- Air intake at the front of a mains-powered laboratory instrument, below its keypad console.
- Datum: middle of the opening's lower edge; x across, y up the slope, z inward.
- The opening is 174.6 mm wide between the side panels and 92 mm up the slope to the console. It leans 32° forward of vertical, so it faces partly down.
- The console's front bows outward by about 4.5 mm at mid-width.
- Behind it stands a sheet-metal leg, its face at z 8, with holes for 2.9 mm screws from behind at (±28, 13) and (±28, 77). Between the upper and lower holes the leg has a window for the air, 132 mm wide and from y 20.5 to y 69.
- A fan with 50 cm² of opening draws all its air through here.
- A 12 mm test finger must not get in. The surface is wiped with 70% ethanol, and a hand may push on it.
- 3,000 are needed each year.

Thirty slots, four bosses and a bowed face would take long to machine. At 3,000 a year a mould pays, and here it needs no slides, because slots, bosses and ribs all run in the direction of opening. Flame-retardant PC-ABS suits an enclosure with mains inside.

The slots are 53 x 4 mm, in three columns of ten at 8 mm pitch. They open 30 x 212 mm² = 64 cm², less the corners that the bosses cover, so the grille is no tighter than the fan. A 12 mm finger can't pass 4 mm.

The plate is 3 mm thick and 174 mm wide, which leaves 0.3 mm at each side. It bows out by 4 mm to follow the console.

Between the columns run two 3 mm uprights. I put a 1.5 mm rib behind each, where it stiffens the grille against a push without closing any slot. The screw bosses stand on the same lines and reach back to the leg at z 8. Their 2.3 mm holes stop short of the visible face.

CAD program (FreeCAD, mm):

```python
"""Louvre."""

import math
import FreeCAD as App
import Part
from FreeCAD import Vector

RIB = 1.5
DRAFT = 0.7
DESK_HALF = 87
LOUVRE_L = 90
LOUVRE_BOW = 4
LOUVRE_T = 3
LOUVRE_SCREWS, LOUVRE_STAND = [(x, y) for x in (-28, 28) for y in (13, 77)], 8


def patch(w, l, z, r=0):
    """Outline of a rectangle centred on the z axis, with corner radius r."""
    a, b = w / 2 - r, l / 2 - r
    corners = [Vector(a, b, z), Vector(-a, b, z), Vector(-a, -b, z), Vector(a, -b, z)]
    if not r:
        return Part.makePolygon(corners + corners[:1])
    arcs = [Part.makeCircle(r, c, Vector(0, 0, 1), 90 * k, 90 * k + 90) for k, c in enumerate(corners)]
    edges = []
    for k, arc in enumerate(arcs):
        edges.append(Part.makeLine(arcs[k - 1].Vertexes[-1].Point, arc.Vertexes[0].Point))
        edges.append(arc)
    return Part.Wire(edges)


def prism(w, l, z, depth, angle, r=0):
    """The rectangle extruded from height z; with a draft angle it narrows as it goes."""
    t = abs(depth) * math.tan(math.radians(angle))
    end = patch(w - 2 * t, l - 2 * t, z + depth, r - t if r else 0)
    return Part.makeLoft([patch(w, l, z, r), end], True, True)


def louvre_face(inset):
    """All that lies behind the louvre's bowed face."""
    points = [Vector(x, -200, inset + LOUVRE_BOW * ((x / DESK_HALF) ** 2 - 1)) for x in range(-120, 121, 12)]
    bow = Part.BSplineCurve()
    bow.interpolate(points)
    back = Part.makePolygon([points[-1], Vector(120, -200, 60), Vector(-120, -200, 60), points[0]])
    section = Part.Face(Part.Wire([bow.toShape()] + back.Edges))
    return section.extrude(Vector(0, 400, 0))


behind = louvre_face(LOUVRE_T)

plate = prism(2 * DESK_HALF, LOUVRE_L, 4, -10, DRAFT).translated(Vector(0, LOUVRE_L / 2, 0))
plate = plate.cut(behind).common(louvre_face(0))

slot = prism(53, 4, -5, 10, DRAFT, 0.5)
plate = plate.cut([slot.translated(Vector(x, 9 + 8 * k, 0)) for x in (-56, 0, 56) for k in range(10)])

foot = 5.8 / 2 + 12 * math.tan(math.radians(DRAFT))
posts = [Part.makeCone(foot, 5.8 / 2, 12, Vector(x, y, LOUVRE_STAND - 12)) for x, y in LOUVRE_SCREWS]
rib = prism(RIB, 62, 5, -9, -DRAFT)
ribs = [rib.translated(Vector(x, 45, 0)) for x in (-28, 28)]
stand = posts[0].multiFuse(posts[1:] + ribs).common(behind)

holes = [Part.makeCylinder(2.3 / 2, 8.5, Vector(x, y, LOUVRE_STAND - 8.5)) for x, y in LOUVRE_SCREWS]

result = plate.fuse(stand).cut(holes)
Part.show(result)
```
